The scissor lift of a sewer robot swings on two fixed lower pivots. Each needs a pin that stays fast in the link and turns in the rail.

Positions along the pivot axis, from the link's inner face outward:
- Link: 0 to 10 mm, bore 12 mm.
- Plastic bush: bore 10 mm, from its flange face at 21.5 mm to 31.5 mm. The rail's bore goes on behind it.
- A cable passes 7 mm inboard of the link.

Demands:
- 1,100 N across the bush, when the lift motor stalls with the head stuck low.
- Slow swings between 20° and 72°.
- The pin must not work outward, and the link must not rub on the rail.
- Splashed with sewage; no greasing.
- 20 a year.

The pin is a cantilever: the load acts in the middle of the bush, 16.5 mm from the link's outer face. That makes 18 N m. A 10 mm pin all the way would see 187 MPa there, close to the yield of 316. I therefore carry the 12 mm press diameter on past the link to 21.25 mm, where the stress is 106 MPa. Only then does it step down to the 9.96 mm journal.

That step also sets the end play, 0.25 mm short of the bush's flange, and keeps the link off the rail. The seat is 0.03 mm over 12 mm, for a press fit. A head of 16 mm diameter and 3 mm thickness rests on the link's inner face, so the pin can't move outward, and clears the cable by 4 mm.

It is turned from 316 bar, with seat and journal in one chucking so that they run true. The journal ends at 32.5 mm, past the bush.

CAD program (build123d, mm):

```python
"""Foot pin."""

from build123d import *

LEAD_IN = 0.5  # chamfer on bores, spigots and shaft ends
RUN = 0.04  # off a shaft that runs or slides in
PRESS = 0.03  # on a shaft that is pressed in
END_PLAY = 0.25
BUSH_FLANGE = WASHER_T = 1
LINK_T = 10
RAIL_Y = 65
OUTER_Y = RAIL_Y - BUSH_FLANGE - END_PLAY - LINK_T  # inner faces of the links
INNER_Y = OUTER_Y - BUSH_FLANGE - END_PLAY - LINK_T
TIE_D, LINK_BORE, JOURNAL_D = 16, 12, 10


def outline(points, plane=Plane.XY):
    """A closed outline; a third number chamfers its corner."""
    run = []
    for before, corner, after in zip(points[-1:] + points, points, points[1:] + points[:1]):
        here = Vector(*corner[:2])
        run += [here + (Vector(*other[:2]) - here).normalized() * corner[2] for other in (before, after)] if len(corner) > 2 else [here]
    if sum(a.cross(b).Z for a, b in zip(run, run[1:] + run[:1])) < 0:
        run.reverse()
    with BuildSketch(plane) as sketch:
        Polygon(*run, align=None)
    return sketch.sketch


def half_section(points):
    """Radius and height of each corner of a turned piece."""
    return outline(points, Plane.XZ)


def shaft_end(shoulder, journal, end, clip=None):
    """Corners of a lift shaft's end: a press seat for a link, then a journal."""
    tight, r = (LINK_BORE + PRESS) / 2, (JOURNAL_D - RUN) / 2
    slot = [(r, clip), (4.8, clip), (4.8, clip + 1.1), (r, clip + 1.1)] if clip else []  # groove to DIN 471
    return [(TIE_D / 2, shoulder, 0.3), (tight, shoulder), (tight, journal, 0.3), (r, journal), *slot, (r, end, LEAD_IN), (0, end)]


with BuildPart() as pin:
    revolve(half_section([(0, -3), (TIE_D / 2, -3, LEAD_IN), *shaft_end(0, OUTER_Y + LINK_T - INNER_Y, RAIL_Y + 10 - INNER_Y)]), Axis.Z)

result = pin.part
```
